A robot's grab hangs from its top plate by two side frames. This is the uppermost member of a frame, where it meets the plate. Origin on the grab's centre line, x along the frame, y outward, mm.
- Top plate above, 12 thick: five M10 bolts at y 208, x 0, ±52 and ±104, with 20 mm washers and nuts below.
- An upright web stands below, from y 175 to 183 and x −120 to 120. Two ribs, 8 thick, stand at x ±78 from the web out to y 226. All are S355 and permanently joined to this part.
- Worst load, with the grab held level: 1.6 kN pulling or pushing through the web.
- Wet ore dust; the frame is coated as a whole.
- 200 a year.

Bolts at y 208 and a web ending at y 183 make this a short ledge, 25 mm deep. A flat strip of 10 mm S355 does it: 1.6 kN × 25 mm = 40 N m over a section of 260 × 10 mm is 9 MPa, even without the ribs. S355 welds to its neighbours without preheating at this thickness.

The strip is cut on the laser, holes included, so it needs no machining.

- It measures 260 × 59 mm. That leaves 8 mm inside the web and 10 mm beyond each of its ends for fillet welds.
- The 11 mm holes give the M10 bolts 1 mm of play, which takes up weld distortion.
- The washers stay 15 mm off the web and 12 mm off the ribs, clear of the welds.
- The corners have a radius of 3 mm.

The model, in OpenSCAD:

```openscad
// Frame rail.

$fn = 96;

WEB_Y = 175;
RAIL_T = 10;
TOP_BOLTS = [for (k = [-2:2]) [52 * k, 208]];

eps = 0.01;

module panel(x0, x1, y0, y1, radius = 0) {
    translate([x0 + radius, y0 + radius])
        offset(r = radius)
            square([x1 - x0 - 2 * radius, y1 - y0 - 2 * radius]);
}

module rod(d, z0, z1, spots = [[0, 0]]) {
    for (p = spots)
        translate([p[0], p[1], z0])
            cylinder(d = d, h = z1 - z0);
}

difference() {
    linear_extrude(RAIL_T)
        panel(-130, 130, WEB_Y - 8, 226, 3);
    rod(11, -eps, RAIL_T + eps, TOP_BOLTS);
}
```
